Each soft finger of a gripper needs a rocking seat, 450 a year, that turns on a moving hub and is held by a link. From the hub pivot, an M3 screw through a lug 19.4 mm wide with a 4.5 mm end radius, the link's pivot is 24.5 mm out and 3 mm down, in a fork 20.6 mm wide inside, and a flat underside 8 mm down must land on that link as a stop. The finger's root, 34 mm deep, 19.8 mm wide and 12 mm high, stands 5 mm up with its middle 12 mm out; 7.6 mm above its foot are four eyes, 6.25 mm apart, of which the outer two, 9.4 mm either side of the middle, grip 3 mm pins, and its foot has an open slot 8.2 mm wide, 10.2 mm outward of the middle. The work pushes the finger outward with 7 N, 50 mm above its foot, and worn fingers must come out with hand tools.

Two cheeks, 6 mm thick and 20 mm apart, straddle both the hub's lug and the finger's root. A 20 mm web between them seats the finger and carries the link's pivot. Its inner face leans from 7 mm out at the bottom to 5.5 mm at the seat, which clears the lug's rounded end by 1.5 mm.

- **Finger pins:** 7 N puts 7 × 42.4 / 18.75 = 16 N on each. They are 28 mm long and slide in 3.1 mm holes up to a shoulder in the far cheek. A 2.4 mm hole beyond it lets a punch push them out. The finger's eyes do the gripping, so the holder doesn't wear.
- **Key:** 7.9 mm wide and 2 mm high, it lines up the eyes and takes the finger one way round only.
- **Process:** PETG, printed upright in coarse layers, with supports under the cheeks' noses. The pivots and pin holes are drilled parallel in one jig.

CAD program (CadQuery, mm):

```python
"""Holder."""

from math import cos, radians, tan
import cadquery as cq

PIVOT_HOLE = 3.2
HEAD_BORE = 6
M3_AF = 5.5
NUT_PLAY = 0.25
HOLDER_SINK = 3.5
LEAD_IN = 0.5
CRANK = (24.5, -3)  # the holder's outer pivot, from its inner one
LUG_W = 20
HOLDER_W = 32
FINGER_AT = (12, 5)  # middle of the finger's root
CHEEK_TOP, HOLDER_BOTTOM = 17, -8
CHEEK_HALF = 14.5
CHEEK_NOSE_Z, CHEEK_KNEE, CHEEK_HEEL = 10, (20, 7), 9
CHEEK_R, KNEE_R, NOSE_R, CHEEK_EDGE_R = 6, 12, 1.5, 1
WEB_FROM, SEAT_FROM = 7, 5.5  # the web's inner face clears the hub's lug
ROOT_HOLES, ROOT_HOLE_PITCH, ROOT_HOLE_Z = 4, 6.25, 7.6
ROOT_PIN_L = 28
ROOT_HOLE_D, PUNCH_HOLE_D, PIN_LEAD_IN = 3.1, 2.4, 0.3  # a shoulder in one cheek stops the pin, and a punch pushes it back out
KEY_H, KEY_PLAY = 2, 0.3  # a key on the seat lines the finger's eyes up, and takes it one way round only
ROOT_DEPTH = 34
FINGER_SLOPE = 10
FINGER_WALL = 2
CORING_W = 8.2
KEY_X = CORING_W + FINGER_WALL  # the outer slot is open below, for the holder's key
SLOPE = tan(radians(FINGER_SLOPE))


def side_plane(y):
    """A workplane across the pivots at y, with x outward and z upward."""
    return cq.Workplane("XZ", origin=(0, y, 0))


def pivot_cutter(width, sink):
    """What a pivot screw takes out of a fork: its hole, a counterbore for the head, and a pocket that keeps the lock nut from turning."""
    hole = side_plane(width / 2).circle(PIVOT_HOLE / 2).extrude(width)
    head = side_plane(width / 2).circle(HEAD_BORE / 2).extrude(sink)
    nut = side_plane(-width / 2).polygon(6, (M3_AF + NUT_PLAY) / cos(radians(30))).extrude(-sink)
    return hole.union(head).union(nut)


def root_hole_cutter():
    """A hole through both cheeks, narrower beyond the root pin's end."""
    face, shoulder, wide, narrow = HOLDER_W / 2, -ROOT_PIN_L / 2, ROOT_HOLE_D / 2, PUNCH_HOLE_D / 2
    return (
        cq.Workplane("XY")
        .polyline([(0, -face), (narrow + PIN_LEAD_IN, -face), (narrow, PIN_LEAD_IN - face), (narrow, shoulder), (wide, shoulder + PIN_LEAD_IN),
                   (wide, face - PIN_LEAD_IN), (wide + PIN_LEAD_IN, face), (0, face)])
        .close()
        .revolve(360, (0, 0, 0), (0, 1, 0))
    )


def root_hole_xs():
    return [(i - (ROOT_HOLES - 1) / 2) * ROOT_HOLE_PITCH for i in range(ROOT_HOLES)]


x, floor = FINGER_AT
lug_r = CRANK[1] - HOLDER_BOTTOM
nose = (x + CHEEK_HALF + (CHEEK_TOP - CHEEK_NOSE_Z) * SLOPE, CHEEK_NOSE_Z)
heel = (CHEEK_HEEL, HOLDER_BOTTOM)
toe = (x - CHEEK_HALF - (CHEEK_TOP - HOLDER_BOTTOM) * SLOPE, HOLDER_BOTTOM)
pivot, root_hole = pivot_cutter(HOLDER_W, HOLDER_SINK), root_hole_cutter()

# Two cheeks
cheek = (
    cq.Sketch()
    .polygon([toe, heel, CHEEK_KNEE, nose, (x + CHEEK_HALF, CHEEK_TOP), (x - CHEEK_HALF, CHEEK_TOP), toe])
    .vertices("<Y").fillet(CHEEK_R).reset()
    .vertices(cq.selectors.NearestToPointSelector((*CHEEK_KNEE, 0))).fillet(KNEE_R).reset()
    .vertices(cq.selectors.NearestToPointSelector((*nose, 0))).fillet(NOSE_R).reset()
)
cheeks = (
    side_plane(HOLDER_W / 2)
    .placeSketch(cheek)
    .extrude((HOLDER_W - LUG_W) / 2)
    .faces(">Y").edges().fillet(CHEEK_EDGE_R)
    .faces("<Y").edges(">Z").chamfer(LEAD_IN)
    .mirror("XZ", (0, 0, 0), union=True)
)

# The web between them seats the finger and carries the outer pivot
web = (
    cq.Workplane("XZ")
    .polyline([(WEB_FROM, HOLDER_BOTTOM), (CRANK[0], HOLDER_BOTTOM), (CRANK[0] + lug_r, CRANK[1]), (x + ROOT_DEPTH / 2, floor), (SEAT_FROM, floor)])
    .close()
    .extrude(LUG_W / 2, both=True)
    .moveTo(*CRANK)
    .circle(lug_r)
    .extrude(LUG_W / 2, both=True)
)
key = (
    cq.Workplane("XZ")
    .moveTo(x + KEY_X, floor + KEY_H / 2)
    .rect(CORING_W - KEY_PLAY, KEY_H)
    .extrude(LUG_W / 2, both=True)
    .edges("|Y and >Z").chamfer(LEAD_IN)
)
crank_hole = cq.Workplane("XZ").moveTo(*CRANK).circle(PIVOT_HOLE / 2).extrude(HOLDER_W, both=True)

holder = cheeks.union(web.union(key)).cut(crank_hole)
for dx in root_hole_xs():
    holder = holder.cut(root_hole.translate((x + dx, 0, floor + ROOT_HOLE_Z)))
holder = holder.cut(pivot)

result = holder
```
